- End piece of a floating cable swivel: it shrouds the cable's gland and is clamped to the swivel's body by it.
- z = 0 is the body's end face; plus runs along the body, minus toward the cable.
- Body: fits inside radius 19.1 at z = 0, growing to 20.5 at z = 27; other ribs begin at 27.5.
- Body's end wall is 3 mm thick, with a 16.2 mm hole.
- Gland: M16, for a 10 mm cable, 20 mm across flats, 25 mm high, tightened with a slotted socket of 30 mm outside.
- The joint to the body must be watertight; an O-ring 20 x 1.5 is available.
- Dragged over pool edges, in sun and chlorinated water.
- 40,000 a year, for both ends of the swivel.

I treat the sleeve as a tube with a wall across it. The wall is 2.5 mm thick with a 16.2 mm hole, and the gland clamps it against the body's end. A groove in its face holds the O-ring at 24% squeeze, so the joint stands still and stays tight.

Toward the cable, a 28 mm deep well hides the 25 mm gland from knocks. Six ribs stiffen the well but stop at radius 15.5, so the socket still goes in. Toward the body, the tube reaches 27 mm and follows its taper with 0.2 mm of clearance. The outside swells smoothly from 39.6 mm at the cable to 47 mm, so nothing along it catches on a pool's edge. The mouth itself can: it is a blunt end with a sharp outer edge, 14.8 mm out from the cable. That edge needs a 1 mm round before the sleeve is made, to help it ride up; a square pool edge can still stop it, and there the swivel must be lifted over. ASA stands the sun. The mould parts at the widest rim; one slide forms a 2.5 mm hole in the side.

CAD program (CadQuery, mm):

```python
"""Swivel sleeve. Here z runs from its cable end toward the body, whose end face (the brief's z = 0) lies at z = 30.5."""

import math
import cadquery as cq

WALL = 2.5
FINE_DRAFT = 0.6
CORNER_R = 1.25
SLEEVE_L, SLEEVE_LIP, SLEEVE_WEB, SLEEVE_R = 57.5, 2.5, 28, 23.5
SLEEVE_WELL_R = 15.5  # inside the ribs: room for a slotted gland socket
SLEEVE_HOLE_D, SLEEVE_HOLE_Z = 2.5, 51
SWIVEL_END = SLEEVE_WEB + WALL
SWIVEL_RIBS = 6
SLEEVE_RING = (20, 1.5)


def slope(degrees):
    return math.tan(math.radians(degrees))


def rounding(before, corner, after, radius):
    """The two ends of the arc that rounds a corner."""
    here = cq.Vector(*corner)
    back, on = (cq.Vector(*before) - here).normalized(), (cq.Vector(*after) - here).normalized()
    reach = radius / math.tan(back.getAngle(on) / 2)
    return [(p.x, p.y) for p in (here + back * reach, here + on * reach)]


def groove(bore, cord, face, way):
    """The groove for an O-ring in a face: 24% squeeze."""
    inner, outer, floor = bore / 2 - 0.1 * cord, bore / 2 + 1.3 * cord, face + way * 0.76 * cord
    return (
        cq.Workplane("XZ")
        .polyline([(inner, face), (outer, face), (outer - 0.1, floor), (inner + 0.1, floor)])
        .close()
        .revolve(360, (0, 0, 0), (0, 1, 0))
    )


SWIVEL_GLAND = 16  # entry thread
SWIVEL_BORE = 17.7


def sleeve_hole():
    return (
        cq.Workplane("XZ", origin=(0, 0, SLEEVE_HOLE_Z))
        .workplane(offset=SWIVEL_BORE)
        .circle(SLEEVE_HOLE_D / 2)
        .extrude(SLEEVE_R + 1 - SWIVEL_BORE)
    )


hole, web, wide = SWIVEL_GLAND / 2 + 0.1, SLEEVE_WEB, SLEEVE_L - SLEEVE_LIP

# Corners of the profile (r, z)
foot, waist, shoulder, step = (19.8, 0), (SLEEVE_R - 0.4, 38), (SLEEVE_R, wide), (22.3, wide)
mouth, well, seat = (20.7, SLEEVE_L), (19.3, SWIVEL_END), (hole, SWIVEL_END)
waist_start, waist_end = rounding(foot, waist, shoulder, 150)
shoulder_start, shoulder_end = rounding(waist, shoulder, step, 1)
well_start, well_end = rounding(mouth, well, seat, 1)

sleeve = (
    cq.Workplane("XZ")
    .moveTo(18.1, 0)
    .lineTo(*foot)
    .lineTo(*waist_start)
    .tangentArcPoint(waist_end, relative=False)
    .lineTo(*shoulder_start)
    .tangentArcPoint(shoulder_end, relative=False)
    .lineTo(*step)
    .lineTo(22.25, SLEEVE_L)
    .lineTo(*mouth)
    .lineTo(*well_start)
    .tangentArcPoint(well_end, relative=False)
    .lineTo(*seat)
    .lineTo(hole, web)
    .lineTo(17.8, web)
    .close()
    .revolve(360, (0, 0, 0), (0, 1, 0))
)

# A rib thins with its distance from its root in the web
root = web + 1
thick, thin = 1.8 / 2, 1.8 / 2 - root * slope(FINE_DRAFT)
rib = (
    cq.Workplane("XZ")
    .polyline([(SLEEVE_WELL_R, root), (SLEEVE_WELL_R + 0.3, 1.5), (18.6, 0.5), (18.6, root)])
    .close()
    .extrude(2, both=True)
    .intersect(
        cq.Workplane("YZ")
        .polyline([(-thin, 0), (thin, 0), (thick, root), (-thick, root)])
        .close()
        .extrude(SLEEVE_R)
    )
)
for k in range(SWIVEL_RIBS):
    sleeve = sleeve.union(rib.rotate((0, 0, 0), (0, 0, 1), k * 360 / SWIVEL_RIBS))

# The corner between web and wall, from rib to rib
sleeve = (
    sleeve.edges("%CIRCLE")
    .filter(lambda edge: abs(edge.Center().z - web) < 0.01 and edge.radius() > SLEEVE_WELL_R + 2)
    .fillet(CORNER_R)
)
sleeve = sleeve.cut(groove(*SLEEVE_RING, SWIVEL_END, -1)).cut(sleeve_hole())

result = sleeve
```
